- Holds two arm tubes of a quadcopter in its frame. The tubes must come out again, worked from above. One design serves front and rear; 400 a year.
- Datum: centreline, y from the rotors' middle, z from the tubes' axes.
- Tubes: 25 ±0.1 mm, lined at the end, with a 3.1 mm hole from top to bottom 14 mm from it. Inner ends are centred at (±43.7, 79.6), and the axes run outward at 41 degrees to x.
- A 21 mm rubber grip in each tube's end needs a stop behind it, with a way through for a 16 x 8 mm plug.
- Side webs at x ±63, M3 at (y, z): (73.5, ±11), (120, -11), (120, 1).
- At the rear, deck below at z -14.9, M3 at (±24, 96.5) and (±54, 110.4), and tray above at z 16. The front one, turned half round, hangs on the webs alone, with the battery's stop against its face at y 69.
- The plates above are open for a driver, 11 mm wide, at (±38.9, 97.3), (±49.5, 106.5) and (±54.2, 88.8).
- Two 5.5 mm supply leads pass along y at x ±8, z -4.
- Each tube brings 47 N of thrust, 488 mm out from the web.

Each tube brings 47 N x 0.488 m = 23 N m, so I put a solid boss round each end and join the two with a blade 6 mm thick. It is milled from 6061-T6 plate, 29.8 mm high, to stand on the deck and clear the tray by 1.1 mm.

The seats are bored to 25.15 mm, which takes the largest tube, with a flared mouth for entry. A 2 mm slit on one side frees an upper jaw, and two M3 screws from above draw it down. The slit also cuts through the seat's floor, otherwise the floor would tie the jaw. A third M3 hole takes a locating screw that stands in the tube.

Behind each seat a 19 mm way passes the plug and leaves a ledge for the 21 mm grip. The blade has two 12 mm holes for the supply leads' grommets.

CAD program (build123d, mm):

```python
"""Bulkhead. Two slit clamps on a blade; drawn as the rear one, at the height of the arms' axes."""

import math
from build123d import *

WHEELBASE, MOTOR_BEARING, SWEEP = 1200, 44, 41  # angles from the x axis: of the motor, of its arm
MOTOR_X = WHEELBASE / 2 * math.cos(math.radians(MOTOR_BEARING))
MOTOR_Y = WHEELBASE / 2 * math.sin(math.radians(MOTOR_BEARING))
REAR_Z = 266
SIN, COS = math.sin(math.radians(SWEEP)), math.cos(math.radians(SWEEP))
SKIN = 1.6
BELLY_Z = 234
PLATE = 1.5
WEB_X = 63
FLOOR_Z = BELLY_Z + SKIN
BELLY_POST = 14
LOWER_Z = FLOOR_Z + BELLY_POST
LOWER_TOP = LOWER_Z + PLATE
BULKHEAD_H, BEAM_Y, BEAM_T = 2 * (REAR_Z - LOWER_TOP), 96.5, 6
BOSS_NEAR, BOSS_END, BOSS_HEEL, BOSS_SIDE, BOSS_FLOOR = 69, 124, 52, 20.5, 2
ROOT_END = 514  # from the motor to the inner end of the root tube
ROOT_PIN = 14  # from that end to its locating screw
ROOT_SEAT_D = 25.15
ROOT_WAY_D = 19
LEAD_HOLE_X = 9
ROOT_FLARE = (0.8, 1)
ROOT_SLIT, ROOT_SLIT_Z, ROOT_SLIT_SIDE = 2, 5.4, 5  # the slit parts the seat's floor too, into the way for the lead
PINCH_AT, PINCH_SIDE, PINCH_SEAT, PINCH_L = (506, 492), 16.5, 11.6, 12  # the screws that clamp a root tube
GROMMET, TAP_DEPTH, DRILL_DEPTH = (12, 8, BEAM_T), 7.5, 9  # hole, bore, panel; the frame's M3 holes
BULKHEAD_BOLTS = [(73.5, -11), (73.5, 11), (120, -11), (120, 1)]
LEAD_Z = 262
BASE = (Align.CENTER, Align.CENTER, Align.MIN)
TOP = (Align.CENTER, Align.CENTER, Align.MAX)


def arm_y(x):
    """Where a rear arm's axis passes x."""
    return MOTOR_Y - (MOTOR_X - x) * SIN / COS


def on_arm(s, side=0):
    """Plan point s inboard of the rear left motor, and so far to the front of its arm."""
    return MOTOR_X - s * COS + side * SIN, MOTOR_Y - s * SIN - side * COS


def facing(point, way):
    """A place whose z points along way."""
    return Location(Plane(point, z_dir=way))


def corners_at(sketch, *points):
    return [v for v in sketch.vertices() if any(math.hypot(v.X - x, v.Y - y) < 0.01 for x, y in points)]


def both_sides(half):
    """A polygon from its left half, listed from front to rear."""
    return [*half, *[(-x, y) for x, y in reversed(half)]]


def at_roots(sy, *points):
    """Points (from the motor, to the side) at both front or both rear arms, in the order of the arms."""
    return [(sx * x, sy * y) for sx in (-sy, sy) for x, y in (on_arm(*p) for p in points)]


def root_pins(sy):
    return at_roots(sy, (ROOT_END - ROOT_PIN, 0))


def root_pinches(sy):
    return at_roots(sy, *[(s, -PINCH_SIDE) for s in PINCH_AT])


BULKHEAD_FEET = [(24, BEAM_Y), (-24, BEAM_Y), *at_roots(1, (486, -PINCH_SIDE))]


def root_mouth(sx):
    """In a bulkhead: the root tube's inner end, z outward along the arm."""
    x, y = on_arm(ROOT_END)
    return facing((sx * x, y, 0), (sx * COS, SIN, 0))


def root_flare(sx, share):
    """A rim of the lead-in at a seat's slanted mouth, from its foot (0) to the bulkhead's face (1): its plane and its two radii."""
    x, r = WEB_X - ROOT_FLARE[1] * (1 - share), ROOT_SEAT_D / 2 + ROOT_FLARE[0] * share
    return Plane((sx * x, arm_y(x), 0), x_dir=(0, 1, 0), z_dir=(sx, 0, 0)), r / COS, r


def frame_threads(places):
    """Blind M3 holes; z points out of the metal."""
    with BuildPart() as holes:
        with Locations(*places):
            Cylinder(1.5, TAP_DEPTH, align=TOP)
            Cylinder(1.25, DRILL_DEPTH, align=TOP)
    return holes.part


def root_slit(sx):
    """Plan of the saw cut that frees a clamp's upper jaw."""
    return [(sx * x, y) for x, y in (on_arm(s, -side) for s, side in ((520, ROOT_SLIT_SIDE), (465, ROOT_SLIT_SIDE), (465, 32), (520, 32)))][::sx]


BOSS_TIP = on_arm(ROOT_END + BOSS_FLOOR, -BOSS_SIDE)


def from_tip(y, slope):
    return BOSS_TIP[0] + (y - BOSS_TIP[1]) * slope, y


BOSS_PLAN = [BOSS_TIP, from_tip(BOSS_NEAR, -SIN / COS), (WEB_X, BOSS_NEAR), (WEB_X, BOSS_END), (BOSS_HEEL, BOSS_END), (BOSS_HEEL, BOSS_TIP[1] + (BOSS_HEEL - BOSS_TIP[0]) * SIN / COS)]

half, boss, heel = BULKHEAD_H / 2, BOSS_PLAN[1:], BOSS_PLAN[-1]
crooks = [from_tip(BEAM_Y - BEAM_T / 2, -SIN / COS), from_tip(BEAM_Y + BEAM_T / 2, COS / SIN)]
threads = frame_threads([facing((sx * WEB_X, y, z), (sx, 0, 0)) for y, z in BULKHEAD_BOLTS for sx in (1, -1)] + [facing((x, y, -half), (0, 0, -1)) for x, y in BULKHEAD_FEET])
with BuildPart() as bulkhead:
    with BuildSketch(Plane.XY.offset(-half)) as plan:
        Polygon(*both_sides([crooks[0], *boss, crooks[1]]), align=None)
        fillet(corners_at(plan, *[(sx * x, y) for x, y in (*crooks, heel) for sx in (1, -1)]), 7.5)
    extrude(amount=half + ROOT_SLIT_Z)
    with BuildSketch() as jaws:
        Polygon(*BOSS_PLAN, align=None)
        fillet(corners_at(jaws, heel), 7.5)
        mirror(about=Plane.YZ)
    extrude(amount=half)
    with Locations(root_mouth(1), root_mouth(-1)):
        Cylinder(ROOT_SEAT_D / 2, 60, align=BASE, mode=Mode.SUBTRACT)
        Cylinder(ROOT_WAY_D / 2, 2 * BOSS_FLOOR + 1, mode=Mode.SUBTRACT)
    for sx in (1, -1):
        for plane, *radii in (root_flare(sx, -0.5), root_flare(sx, 1.5)):
            with BuildSketch(plane):
                Ellipse(*radii)
        loft(ruled=True, mode=Mode.SUBTRACT)
    with BuildSketch(Plane.XY.offset(ROOT_SLIT_Z)):
        for sx in (1, -1):
            Polygon(*root_slit(sx), align=None)
    extrude(amount=ROOT_SLIT, dir=(0, 0, 1), mode=Mode.SUBTRACT)
    with Locations(*[(x, y, 0) for x, y in root_pins(1)]):
        Cylinder(1.5, BULKHEAD_H, align=BASE, mode=Mode.SUBTRACT)
    with Locations(*[(x, y, PINCH_SEAT) for x, y in root_pinches(1)]):
        Cylinder(3, half, align=BASE, mode=Mode.SUBTRACT)
        for r, depth in ((1.7, PINCH_SEAT - ROOT_SLIT_Z), (1.5, PINCH_L + 1.5), (1.25, PINCH_L + 3)):
            Cylinder(r, depth, align=TOP, mode=Mode.SUBTRACT)
    add(threads, mode=Mode.SUBTRACT)
    with Locations(*[facing((sx * LEAD_HOLE_X, BEAM_Y, LEAD_Z - REAR_Z), (0, 1, 0)) for sx in (1, -1)]):
        Cylinder(GROMMET[0] / 2, 2 * BEAM_T, mode=Mode.SUBTRACT)

result = bulkhead.part
```
